In a tracked robot, the drive wheel turns round its own gear motor. One stationary part must hold the motor and carry the wheel's inner bearing. Measure along the wheel's axis from the outer face of the side plate, outward positive.

- Side plate: 3 mm thick, with a 36.2 mm hole. Behind it, the chassis wall has a 36 mm hole, 2.5 mm deep, that must take the weight, and a 33 mm passage beyond it.
- M3 threads in the chassis at ±15.5, ±18.5 from the axis.
- Wheel bearing: 40 x 52 x 7 mm, inner face at 5.5.
- Belt: it overhangs the wheel inward to 0.5, and its teeth leave a circle of 56.6 mm free round the axis.
- Beyond the bearing, the wheel's inside is 47 mm wide; its web begins at 32.5 and holds a hexagon socket.
- Motor: 32 mm diameter, 54 mm long, 19 mm boss, four M3 threads on a 26 mm circle, shaft reaching 21.6 mm from its face. At least 12 mm of shaft must engage.
- Loads: 140 N of weight, 160 N of belt pull, 5 N m peak torque.
- Make 18 a year.

The part has to keep motor, bearing and chassis on one axis, so it is turned from 6061. The bearing seat and the motor's register are cut in one chucking.

A 35.95 mm spigot, 5 mm long, passes the side plate and enters the chassis wall by 2 mm. Weight goes through that fit, and the four screws clamp the part against the motor's torque. They sit in a 55 mm flange, 3 mm thick, which stays 0.8 mm inside the belt's teeth. A 42 mm shoulder stops the bearing at 5.5 mm, and stays just inside the screw heads.

The bore is 33 mm, which leaves 3.5 mm of wall under the bearing. Beyond it, the outside drops to 37 mm, so the bearing slides on easily and the wheel runs 5 mm clear.

A 3 mm floor at the outer end takes the motor's face at 27 mm. The shaft then reaches 48.6 mm and engages the socket by about 15 mm. The motor goes in from the chassis side, and its screw heads end about 0.8 mm short of the web.

The part in CadQuery (millimetres):

```python
"""Motor tube."""

import cadquery as cq

TUB_HALF = 35
PLATE_T = 3
INNER_X = TUB_HALF + PLATE_T  # the side plate's outer face, from the robot's middle; here the part's z is 0
TUBE_D, TUBE_BORE, TUBE_FLANGE, TUBE_SHOULDER, TUBE_L, TUBE_FLOOR = 40, 33, 55, 42, 30, 3
TUBE_SPIGOT = 36
TUBE_SPIGOT_L = 5
TUBE_BOLTS = [(s * 15.5, t * 18.5) for s in (-1, 1) for t in (-1, 1)]
PULLEY_X = 43.5
TUBE_SEAT = TUBE_D - 0.01
MOTOR_PCD = 26
MOTOR_BOSS = 19
MOTOR_REGISTER = MOTOR_BOSS + 0.05
CLEAR = {3: 3.4, 4: 4.5, 5: 5.5}
LEAD = 0.4  # lead-in chamfers


def turned(profile):
    """A solid of revolution about z through (diameter, z) points."""
    return (
        cq.Workplane("XZ")
        .polyline([(d / 2, z) for d, z in profile])
        .close()
        .revolve(360, (0, 0), (0, 1))
    )


TUBE_PILOT, TUBE_STOP = TUBE_SPIGOT - 0.05, PULLEY_X - INNER_X
TUBE_OUTSIDE = [(TUBE_PILOT - 2 * LEAD, -TUBE_SPIGOT_L), (TUBE_PILOT, LEAD - TUBE_SPIGOT_L), (TUBE_PILOT, 0), (TUBE_FLANGE, 0), (TUBE_FLANGE, PLATE_T),
                (TUBE_SHOULDER, PLATE_T), (TUBE_SHOULDER, TUBE_STOP), (TUBE_SEAT, TUBE_STOP), (TUBE_SEAT, 13), (TUBE_D - 3, 16), (TUBE_D - 3, TUBE_L - LEAD), (TUBE_D - 3 - 2 * LEAD, TUBE_L)]


def make_motor_tube():
    """Holds a track's gear motor inside the pulley. Its spigot takes the weight of the chassis; the 40 mm seat takes the pulley's bearing."""
    return (
        turned([(0, -TUBE_SPIGOT_L), *TUBE_OUTSIDE, (0, TUBE_L)])
        .copyWorkplane(cq.Workplane("XY", origin=(0, 0, -TUBE_SPIGOT_L)))
        .circle(TUBE_BORE / 2)
        .cutBlind(TUBE_SPIGOT_L + TUBE_L - TUBE_FLOOR)
        .copyWorkplane(cq.Workplane("XY", origin=(0, 0, TUBE_L - TUBE_FLOOR)))
        .circle(MOTOR_REGISTER / 2)
        .polarArray(MOTOR_PCD / 2, 0, 360, 4)
        .circle(CLEAR[3] / 2)
        .cutBlind(TUBE_FLOOR)
        .copyWorkplane(cq.Workplane("XY"))
        .pushPoints(TUBE_BOLTS)
        .circle(CLEAR[3] / 2)
        .cutBlind(PLATE_T)
    )


result = make_motor_tube()
```
